Inside the bevel differential of a small radio-controlled truck, this gear passes drive from two planet gears to one wheel's output stem. Measured from the point where the gear axes cross, the 4.98 mm stem ends at 2.9 mm, a 1.5 x 7 mm dowel crosses it at 4.9 mm, and a thrust shim faces the gear at 5.8 mm. The planets sit opposite each other on a 2 mm pin at right angles to the stem; they have 10 straight teeth of module 0.7, a pressure angle of 22.5 degrees and a profile shift of +0.25. The case leaves a room 14 mm in diameter, packed with grease. At motor stall the gear carries 1.1 N m, and it turns against the planets in bends and when one wheel spins; 200,000 are needed a year.

The gear has to carry 1.1 N m in a 14 mm room and hold its dowel as well. Eighteen teeth give a 12.6 mm pitch diameter and a 13 mm outside; twenty would have a pitch circle as wide as the room. The profile shift is -0.25, to match the planets.

Each planet presses with about 1,100 / (2 x 5.2) = 106 N, on small teeth that also slide. I choose case-hardening steel, metal injection moulded: the teeth, bore and slot all open along the axis, so the mould forms them without cutting.

The bore is 5.06 mm, a running fit on the stem. A slot in the back, 1.6 mm wide and 1.7 mm deep, takes the dowel. It is 7.6 mm long and closed at both ends, so the dowel cannot slide out, and the shim shuts it in from behind. At a mean radius of 3 mm the dowel carries 183 N at each side, or 104 MPa in shear.

CAD program (CadQuery, mm):

```python
"""Side gear."""

from math import acos, asin, atan, atan2, cos, hypot, pi, radians, sin, tan
import cadquery as cq

SIDES = (1, -1)
PRESSURE = 22.5
DIFF_M, SIDE_Z, PLANET_Z, DIFF_SHIFT = 0.7, 18, 10, 0.25
BACKLASH = 0.16
CASE_FLOOR = 6
SHIM_T = 0.2
STEM_PIN_Y = 4.9
STEM_PIN = (1.5, 7)


def bevel_cones(module, teeth, mate, shift):
    """Root, pitch and tip cone angles of a straight bevel gear, in radians."""
    pitch, distance = atan2(teeth, mate), module * hypot(teeth, mate) / 2
    return pitch - atan((1.25 - shift) * module / distance), pitch, pitch + atan((1 + shift) * module / distance)


def bevel_gaps(module, teeth, mate, shift, near, far):
    """Spherical-involute gaps between two distances from the apex, which is the origin; the gear lies below it, a gap on +x."""
    root, pitch, tip = bevel_cones(module, teeth, mate, shift)
    base = asin(sin(pitch) * cos(radians(PRESSURE)))
    involute = lambda t: acos(cos(t) / cos(base)) / sin(base) - acos(tan(base) / tan(t)) if t > base else 0
    gap = (pi * module / 2 - 2 * shift * module * tan(radians(PRESSURE)) + BACKLASH / 2) / (module * teeth)
    half = lambda t: gap - involute(pitch) + involute(t) - 0.6 * max(base - t, 0)
    middle = cq.Vector(sin(pitch), 0, -cos(pitch))
    cones = [root + (tip + 0.008 - root) * k / 4 for k in range(5)]
    sections = []
    for distance in (near, far):
        rays = [[cq.Vector(sin(t) * cos(half(t)), s * sin(t) * sin(half(t)), -cos(t)) for t in cones] for s in SIDES]
        left, right = [[ray * (distance / ray.dot(middle)) for ray in flank] for flank in rays]
        over = (left[-1] + right[-1]) * 0.5 + cq.Vector(cos(pitch), 0, sin(pitch)) * (0.2 * (left[-1] - right[-1]).Length)
        sections.append(
            cq.Wire.assembleEdges(
                [
                    cq.Edge.makeSpline(left),
                    cq.Edge.makeThreePointArc(left[-1], over, right[-1]),
                    cq.Edge.makeSpline(right[::-1]),
                    cq.Edge.makeLine(right[0], left[0]),
                ]
            )
        )
    cutter = cq.Solid.makeLoft(sections, True)
    return cq.Workplane("XY").newObject(
        [cutter.rotate(cq.Vector(0, 0, 0), cq.Vector(0, 0, 1), 360 * k / teeth) for k in range(teeth)]
    )


tip, back = tan(bevel_cones(DIFF_M, SIDE_Z, PLANET_Z, -DIFF_SHIFT)[2]), SHIM_T - CASE_FLOOR
heel = DIFF_M * SIDE_Z / 2 + 0.2

gear = (
    cq.Workplane("XZ")
    .polyline([(2.53, -3.2), (3.9, -3.2), (4.2, -4.2 / tip), (heel - 0.06, -(heel - 0.06) / tip), (heel, back), (2.53, back)])
    .close()
    .revolve(360, (0, 0, 0), (0, 1, 0))
)
gear = gear.cut(bevel_gaps(DIFF_M, SIDE_Z, PLANET_Z, -DIFF_SHIFT, 3.5, 9))
pin_slot = cq.Workplane("XY", origin=(0, 0, back)).box(
    1.6, STEM_PIN[1] + 0.6, 0.8 - STEM_PIN_Y - back, centered=(True, True, False)
)

result = gear.cut(pin_slot)
```
